Low on each end of a driverless carrier a soft edge must feel a person's foot, switch, and go on yielding until the vehicle stands.

1. It holds a bought contact strip, 12 x 4 mm and 835 mm long, near its front. The strip's 4 mm lead comes out of its back, 24 mm from the edge's right end as seen from the front, and leaves through the edge's back, 60 mm to the right of the middle.
2. After switching, the vehicle needs up to 16 mm to stop from 0.1 m/s, its top speed wherever people may be.
3. It fits a fixed aluminium rail, 836 mm long, centred 47 mm above the floor: a foot 16 wide and 2.5 high on the wall, then a head 24 wide up to 8.5 mm from the wall. In its top, 10 mm from each end and 5.5 mm from the wall, is a 2.3 mm hole for a 2.9 x 13 mm tapping screw. It comes off without loosening the rail, and must not slide along it.
4. The flat wall is 841 mm wide. A soft rubber cap, 2 mm thick, is glued over each end of the edge and closes it. Stay at least 15 mm above the floor, for ramps.
5. Indoors, dust and swarf, 5 to 40 °C.
6. 120 a year.

The section is the same from end to end, and it has to be soft, so it is extruded in EPDM and cut to 836 mm.

Depth comes from the stopping distance. The hollow behind the nose is 34 mm deep. Switching uses 4 mm, the folded walls 6 mm and the lead 4 mm, which leaves 20 mm against the 16 needed. With the strip's channel and the nose in front, the edge stands 57 mm out. It is 38 mm high, 28 mm clear of the floor.

The 3 mm side walls fold easily. The back is solid for 11 mm, with a T-shaped groove 0.3 mm larger than the rail at the sides and in front, and snaps over it. A 3.2 mm hole near each end takes a small screw into the rail, against sliding.

The contact strip is drawn into its channel from the end. Its lead drops through a 6 mm hole into the hollow, and leaves by another in the back. The first is drilled from behind, so it pierces the back too, where the rail covers it.

The part in OpenSCAD (millimetres):

```openscad
// End edge. x runs along it, y up and z out from the wall; the origin lies on the wall, at the middle of the rail, 47 mm above the floor.
//
// What is named "side" belongs to a longer edge on the vehicle's sides.

$fn = 96;

EDGE_H = 38;
EDGE_OUT = 57;
EDGE_WALL = 3;
EDGE_BACK = 11;
EDGE_L = 836;
KEEPER = [5.5, 10, 13];
KEEPER_HOLES = [3.2, 2.3];
RAIL_FOOT = 16;
RAIL_HEAD = 24;
RAIL_STEP = 2.5;
RAIL_T = 8.5;
EDGE_LEAD = 60;  // where the contact strip's lead leaves through the back
LEAD_HOLE = 6;   // the diameter of its holes
STRIP = [4, 12]; // contact strip
STRIP_Z = 48;    // how far out it lies
STRIP_LEAD = 24; // its lead from the end

half = EDGE_L / 2;
eps = 0.01;

function arc(centre, r, from, to, steps = 32) =
    [for (i = [0 : steps]) let (a = from + (to - from) * i / steps) centre + r * [cos(a), sin(a)]];

// A hole that goes down from the origin.
module hole(d, depth) {
    translate([0, 0, -depth]) cylinder(d = d, h = depth + eps);
}

// Extrudes a section along the edge, with the section's own y standing out from the wall.
module along_edge(length) {
    rotate([90, 0, 90]) linear_extrude(length, center = true) children();
}

// The bullet-shaped section, with its own y standing out from the wall.
module edge_outline(inset = 0, back = 0) {
    side = EDGE_H / 2 - inset;
    nose = 11 - inset;
    slope = 20;
    nose_y = EDGE_OUT - 11;
    start = max(back, EDGE_BACK);

    // The flank leaves the side upright and ends at the shoulder.
    dx = side - nose * cos(slope);
    dy = nose_y + nose * sin(slope) - start;
    r = (dx * dx + dy * dy) / (2 * dx);
    flank = arc([side - r, start], r, 0, asin(dy / r));
    tip = arc([0, nose_y], nose, slope, 90);

    right = concat(
        back < EDGE_BACK ? [[side, back]] : [],
        [for (i = [0 : len(flank) - 2]) flank[i]],
        [for (i = [0 : len(tip) - 2]) tip[i]]
    );
    polygon(concat(
        right,
        [[0, EDGE_OUT - inset]],
        [for (i = [len(right) - 1 : -1 : 0]) [-right[i].x, right[i].y]]
    ));
}

module rail_section(play = 0) {
    foot = RAIL_FOOT / 2 + play;
    head = RAIL_HEAD / 2 + play;
    top = RAIL_T + play;
    polygon([
        [foot, -eps], [foot, RAIL_STEP], [head, RAIL_STEP], [head, top],
        [-head, top], [-head, RAIL_STEP], [-foot, RAIL_STEP], [-foot, -eps]
    ]);
}

// Screws that keep an edge from sliding on its rail. They go in from above.
module keepers(height = EDGE_H / 2) {
    for (s = [-1, 1])
        translate([s * (half - KEEPER[1]), height, KEEPER[0]])
            rotate([-90, 0, 0])
                hole(KEEPER_HOLES[0], (EDGE_H - RAIL_HEAD) / 2);
}

// The room behind the nose, 34 deep. Less 4 to switch, 6 for the folded walls and 4 for the lead, it leaves 20 mm in which to stop.
module edge_hollow() {
    intersection() {
        edge_outline(EDGE_WALL, EDGE_BACK);
        translate([-EDGE_H / 2, 0]) square([EDGE_H, STRIP_Z - EDGE_WALL]);
    }
}

module strip_section() {
    width = STRIP[1] + 0.4;
    translate([-width / 2, STRIP_Z]) square([width, STRIP[0] + 0.2]);
}

difference() {
    along_edge(2 * half) difference() {
        edge_outline();
        edge_hollow();
        rail_section(0.3);
        strip_section();
    }
    translate([EDGE_LEAD, 0, EDGE_BACK]) hole(LEAD_HOLE, EDGE_BACK);
    translate([half - STRIP_LEAD, 0, STRIP_Z]) hole(LEAD_HOLE, STRIP_Z); // slit open to the end with a knife, which isn't drawn
    keepers();
}
```
